Please design the cross pin that anchors the latch of a drone's folding arm. It lies in an eye on the arm: two aluminium lugs reamed to 10 mm, 23 mm over their outer faces, with a 10 mm slot between them. In the slot an M5 latch screw meets the pin at right angles, at mid-length, and pulls on it with up to 4.3 kN. A hexagon lock nut, 8 mm across flats, runs on that screw and tightens against the pin.

When the latch is opened, screw and pin swing together through about 101° in the lugs. A safety catch hooks under both ends of the pin; its hooks lie between 12 and 15 mm from mid-length. It works outdoors, in the wet. 8,000 a year.

The screw needs a thread in the pin, and the nut needs a flat to tighten on. So the middle 10 mm, just the width of the slot, is milled to 8 mm across two flats and tapped M5 right through. The rest stays round at 9.9 mm and turns in the lugs.

That middle is the weak section. Each lug takes 2.15 kN with its centre 8.25 mm from the screw, so the bending moment is 17.7 N m. With the thread cut away the section modulus is about 28 mm³, which gives roughly 630 MPa. Mild steel would yield, so the pin is 42CrMo4, hardened and tempered to 32–37 HRC, then ground on its journals and plated against rust. So tempered, it yields at about 900 MPa. Much harder, it could crack under the latch's steady pull, from the hydrogen that plating leaves in the steel.

It is 31 mm long, which puts each end 15.5 mm from the middle, past the far edge of the catch's hooks. Both ends are chamfered 0.5 mm to enter the bores. A round pin with two flats is a job for bar turning followed by milling.

The model, in build123d:

```python
"""Long latch pin."""

from collections import namedtuple
from functools import cache
from build123d import *

PITCH = {3: 0.5, 4: 0.7, 5: 0.8, 6: 1, 8: 1.25}
TAP_DRILL = {3: 2.5, 4: 3.3, 5: 4.2, 6: 5, 8: 6.8}
LATCH_PIN_D = 10
PIN_FLATS = 8
LONG_PIN = (31, 10)
LATCH_SCREW = (5, 100)  # set to pull 3.5 kN, which keeps the end faces of the arm's hinge together up to a bending moment of 114 N m; loaded hover asks 105
LATCH_PIN_R = LATCH_PIN_D / 2 - 0.05
CUT = Mode.SUBTRACT
Bore = namedtuple("Bore", "at along d depth kind", defaults=["drill"])


def outline(points, radius=0):
    with BuildSketch() as shape:
        with BuildLine():
            Polyline(*points, close=True)
        make_face()
        if radius:
            fillet(shape.vertices(), radius)
    return shape.sketch


def oblong(x0, y0, x1, y1, radius=0):
    return outline([(x0, y0), (x1, y0), (x1, y1), (x0, y1)], radius)


def plate(width, height, radius=0):
    return oblong(-width / 2, -height / 2, width / 2, height / 2, radius)


def prism(sketch, z0, z1, draft=0, on=Plane.XY, mode=Mode.ADD):
    """Extrudes a sketch from z0 to z1 above a plane, up or down, narrowing by the draft angle."""
    solids = []
    for face in sketch.faces():
        solid = Solid.extrude(face, (0, 0, z1 - z0))
        if draft:
            sides = [side for side in solid.faces() if abs(side.normal_at().Z) < 0.5]
            solid = solid.draft(sides, Plane((0, 0, 0), z_dir=(0, 0, z1 - z0)), draft)
        solids.append(on.location * Pos(0, 0, z0) * solid)
    add(solids, mode=mode)


def turned(profile, on=Plane.XY, mode=Mode.ADD):
    """Revolves a profile of radii and heights about a plane's normal."""
    add(on.location * Solid.revolve(Plane.XZ * outline(profile).face(), 360, Axis.Z), mode=mode)


def thread_depth(hole):
    return hole.depth + (2 * PITCH[hole.d] if hole.kind == "tap through" else 0)


def drill_depth(hole):
    return thread_depth(hole) + {"tap": 3, "tap through": 1.6}[hole.kind] * PITCH[hole.d] if "tap" in hole.kind else hole.depth + 0.5


def drill(holes):
    """Cuts holes as drill, reamer and tap leave them, with the threads at their major diameter."""
    cutters = []
    for hole in holes:
        r, end = hole.d / 2, drill_depth(hole)
        core = TAP_DRILL[hole.d] / 2 if "tap" in hole.kind else r
        side = [(r, thread_depth(hole)), (core, thread_depth(hole)), (core, end)] if "tap" in hole.kind else [(r, end)]
        section = Plane.XZ * outline([(0, -1), (r, -1), *side, (0, end + 0.6 * core)]).face()
        cutters.append(Plane(hole.at, z_dir=hole.along).location * Solid.revolve(section, 360, Axis.Z))
    add(cutters, mode=CUT)


def latch_pin_hole(tapped):
    return Bore((PIN_FLATS / 2, 0, 0), (-1, 0, 0), LATCH_SCREW[0] + 0.2 * (not tapped), PIN_FLATS, "tap through" if tapped else "drill")


def latch_pin_profile(length):
    r = LATCH_PIN_R
    return [(r - 0.5, length / 2), (r, length / 2 - 0.5), (r, 0.5 - length / 2), (r - 0.5, -length / 2)]


@cache
def make_latch_pin(length, flat, tapped):
    with BuildPart() as pin:
        turned([(0, length / 2), *latch_pin_profile(length), (0, -length / 2)])
        for way in (1, -1):  # two flats; the lock nut tightens against one of them
            prism(plate(LATCH_PIN_D, flat), way * PIN_FLATS / 2, way * LATCH_PIN_D, on=Plane.YZ, mode=CUT)
        drill([latch_pin_hole(tapped)])
    return pin.part


result = make_latch_pin(*LONG_PIN, True)
```
